At either end of travel a cup on the hoist's chain rises and must work a limit switch inside the body. This part passes the movement on. Each hoist has two, so 10,000 a year. It works outdoors, in dust and splashing water.

Heights are from the body's underside:
- Guide: a vertical 6 mm bore in aluminium, from 3.9 to 14.4 mm, with a 9 mm pocket below it for a return spring of 8 mm outside and 7 mm inside diameter.
- Switch: its lever rests at 16.9 mm and opens after 2.2 mm of lift, give or take 1.2.
- Cup: 38 mm across, with a 3 mm rounded edge, centred on the chain 22.8 mm to the side of the bore.
- Chain: 21 mm wide. It can swing 0.8 mm toward the bore.

Spring and switch resist with about 6 N. Once the part is on its upper stop, the cup's own spring can press with up to 60 N. The part must not drop out when the cup leaves.

The cup's edge is 19 mm from the chain's line, while a bare 6 mm stem would reach in only to 19.8 mm and be missed. The plunger therefore has a 22 mm head, which overlaps the cup by 7 mm. It can hardly be larger: with the chain swung outward, the head clears the links by about 0.4 mm.

A wide head on a thin stem suits cold heading from wire, at 10,000 a year. The cup lifts the head off centre: 6 N at up to 11 mm tilts the stem against its 10.5 mm guide with about 6 N at each end. In site dust that would wear soft steel, so the part is case-hardened, its stem ground to 5.9 mm, and zinc-plated.

The total length is 24 mm, with a head 2.5 mm thick. That gives 4.6 mm of lift before the head meets the body, against 3.4 mm for the latest switch. A groove 5 mm in diameter near the tip takes a clip that rests on top of the guide and keeps the plunger in. The 0.5 mm radius under the head fits inside the spring.

The part in FreeCAD (millimetres):

```python
"""Plunger. Cold-headed and case-hardened; the buffer cup lifts its head, and its tip the switch's lever.

It stands on its head's lower face, z = 0, which at rest is 7.1 mm below the body's underside.
CUP_TOP, PLUNGER_TOP and PLUNGER_BOSS_TOP count from the hoist's main axis, 84.9 mm above that underside.
"""

import FreeCAD as App
import Part
from FreeCAD import Vector

CUP_TOP = -92
PLUNGER_D = 6
PLUNGER_HEAD = 22
PLUNGER_TOP = -68
PLUNGER_HEAD_T = 2.5
PLUNGER_BOSS_TOP = -70.5
PLUNGER_STEM = PLUNGER_D - 0.1
PLUNGER_ROOT = 0.5
PLUNGER_GROOVE = (5, 0.75)


def turned(*points):
    """Revolves an outline of (diameter, z) about z."""
    outline = [Vector(d / 2, 0, z) for d, z in points]
    face = Part.Face(Part.makePolygon(outline + outline[:1]))
    return face.revolve(Vector(0, 0, 0), Vector(0, 0, 1), 360)


edge = 0.4
clip = PLUNGER_BOSS_TOP - CUP_TOP
top = PLUNGER_TOP - CUP_TOP

# Edges that stand out are chamfered, but not those of a narrow groove.
plunger = turned(
    (0, 0),
    (PLUNGER_HEAD - 2 * edge, 0),
    (PLUNGER_HEAD, edge),
    (PLUNGER_HEAD, PLUNGER_HEAD_T - edge),
    (PLUNGER_HEAD - 2 * edge, PLUNGER_HEAD_T),
    (PLUNGER_STEM, PLUNGER_HEAD_T),
    (PLUNGER_STEM, clip),
    (PLUNGER_GROOVE[0], clip),
    (PLUNGER_GROOVE[0], clip + PLUNGER_GROOVE[1]),
    (PLUNGER_STEM, clip + PLUNGER_GROOVE[1]),
    (PLUNGER_STEM, top - edge),
    (PLUNGER_STEM - 2 * edge, top),
    (0, top),
)

# The root of the stem on the head
roots = [
    e for e in plunger.Edges
    if isinstance(e.Curve, Part.Circle)
    and abs(e.Curve.Radius - PLUNGER_STEM / 2) < 0.001
    and abs(e.Curve.Center.z - PLUNGER_HEAD_T) < 0.001
]
plunger = plunger.makeFillet(PLUNGER_ROOT, roots)

result = plunger
Part.show(result)
```
